A small magnetic flap in a breaker must stay open until about 600 A flows, and one spring sets that threshold. The datum is the flap's pivot axis.

- Pivot pin: 2 mm diameter, between magnet walls 15 mm apart.
- A bimetal strip, 11 mm wide and centred between the walls, stands 2.9 mm from the axis on the line side. A heater lies behind it.
- Fixed support: the magnet's web, 6.8 mm from the axis on the line side, from 5 to 22 mm below it with the breaker on its back. It can be reached only past the edges of the strip.
- Moving support: the flap's inner face, 4.3 mm from the axis on the load side when closed; the flap opens by 9.8°.
- Torque: 25 N mm with the flap open, at most 30 N mm closed.
- Warm surroundings; 300,000 a year.

The torque may rise by only 5 N mm over the swing, so the spring must be soft. A torsion spring wound around the pin does this in the space available.

It is 0.7 mm spring steel wire on a mean diameter of 3.2 mm once fitted. That leaves 0.25 mm around the pin and 0.95 mm to the bimetal. About 9.3 turns at 1.45 mm pitch fill the width between the walls. With its legs, the rate is about 0.4 N mm per degree, so 9.8° adds 4 N mm and the closed torque is 29 N mm. The wire then sees about 1,000 MPa, which hard-drawn spring wire can carry.

Both legs are straight and 9.5 mm long, which keeps forming simple. They leave from opposite ends of the coil, 6.8 mm from the centre. The fixed leg therefore passes beside the strip to the web, and the other leg presses on the flap.

With the flap open, the legs stand 57° apart. Wound to that shape, the spring would give no torque there, where 25 N mm is needed. At 0.42 N mm per degree, 25 N mm takes 59° of twist, so the spring is wound with its free legs about 116° apart and squeezed together to fit. Squeezing tightens the coil, so it is wound wider, with 9.2 turns on a mean diameter of 3.26 mm. The model shows the spring as wound.

The model, in build123d:

```python
"""Armature spring, which holds the flap (the armature) open.

Drawn as wound, with its legs free; fitting squeezes them together. Z is the pivot axis, and z = 0 is at the fixed leg, 6.8 mm from the centre.
The fixed leg points to -Y; with the breaker on its back -Y is down, and the spring is then turned 32 degrees to bring this leg to the web.
"""

from math import acos, atan2, degrees, hypot
from build123d import *

ARMATURE_AT = Vector(31.4, 41)
BIMETAL_X = 34.3
BIMETAL_T = 1.2
HEATER_X = BIMETAL_X + BIMETAL_T
HEATER_T = 2
HEATER_R = 2
CORE_T = 2.5
CORE_X = HEATER_X + HEATER_T + HEATER_R + CORE_T / 2
POLE_REACH = 4.3
ARMATURE_SWING = 9.8  # degrees by which the flap opens
COIL_WIRE = 0.7
COIL_R = 1.6
COIL_PITCH = 1.45
COIL_LEG = 9.5
COIL_PRELOAD = 59  # degrees by which the legs are squeezed together to fit, for 25 N mm with the flap open


def coil_lean(reach):
    """How far a leg of the armature's spring leans out to a face at this distance from the pivot."""
    return degrees(atan2(COIL_LEG, COIL_R) - acos((reach - COIL_WIRE / 2) / hypot(COIL_R, COIL_LEG)))


COIL_START = coil_lean(CORE_X - CORE_T - ARMATURE_AT.X - 0.1)
COIL_WIND = 9 * 360 + 180 - ARMATURE_SWING - COIL_START - coil_lean(POLE_REACH)  # as fitted, with the flap open
FREE_WIND = COIL_WIND - COIL_PRELOAD
FREE_R = COIL_R * COIL_WIND / FREE_WIND  # the same wire in fewer turns makes a wider coil
FREE_PITCH = COIL_PITCH * COIL_WIND / FREE_WIND  # keeps the coil's length

with BuildPart() as spring:
    with BuildLine():
        Helix(FREE_PITCH, FREE_PITCH * FREE_WIND / 360, FREE_R)
    with BuildSketch(Plane.XZ), Locations((FREE_R, 0)):
        Circle(COIL_WIRE / 2)
    sweep(is_frenet=True)
    for end in spring.faces().filter_by(GeomType.PLANE):
        extrude(end, COIL_LEG)

result = spring.part
```
